- The moving wall between two small bellows in a clockwork bird. As it swings, one side blows and the other draws.
- Datum: x along the board from the bellows' apex. The leather hinge bends at x = 22 and is glued to the board as far as x = 29.
- A skin cover is glued to each face, in a frame from x = 30 to 66 and 31.4 mm high, with a 3 mm margin.
- A link pulls on a steel pin of 1.5 mm, upright at x = 60, just above the board's top edge. The stroke is 5 mm each way, 2.4 times a second.
- Pressure 1 kPa on one side. No air may pass from face to face.
- Room: 6 mm thick, 34 mm high, and x no further than 69.
- Humidity 30 to 70 %. One in each product, 200 a year.

One kilopascal on a cover of 36 × 31.4 mm is 1.1 N, centred 26 mm from the hinge. At the pin, 38 mm out, the link has to pull about 0.8 N. A thin board is stiff enough for that, so what settles the thickness is the pin.

I take 4 mm of maple. The pin's hole is 1.55 mm across and runs down from the top edge in the middle of the thickness, with 1.2 mm of wood on each side. It is 8.5 mm deep and blind, so it opens to neither face, and 8 mm of glued pin holds the pull.

The board is 32 mm high, which gives the covers their whole margin. It runs from x = 23 to 67 and so starts 1 mm past the hinge line, leaving the leather free to bend. It is sawn from strip, drilled once and varnished to make it airtight.

The model, in CadQuery:

```python
"""Pump board."""

import cadquery as cq

SEAM = 0.05
MOVING_T = 4
BOARD_H = 32
HINGE = 22
BOARD_TO = 67
HINGE_GAP = 1
LINK_AT = 60
LINK_PIN_D = 1.5
LINK_PIN_IN = 8


def drilled(at, d, depth):
    """A blind hole with the drill's point."""
    return (
        cq.Workplane("XZ", origin=at)
        .polyline([(0, 0), (d / 2, 0), (d / 2, -depth), (0, -depth - 0.3 * d)])
        .close()
        .revolve(360, (0, 0, 0), (0, 1, 0))
    )


def make_moving_board():
    return cq.Workplane("XY", origin=(HINGE + HINGE_GAP, 0, 0)).box(
        BOARD_TO - HINGE - HINGE_GAP, MOVING_T, BOARD_H, centered=False
    )


result = make_moving_board().cut(
    drilled((LINK_AT, MOVING_T / 2, BOARD_H), LINK_PIN_D + SEAM, LINK_PIN_IN + 0.5)
)
```
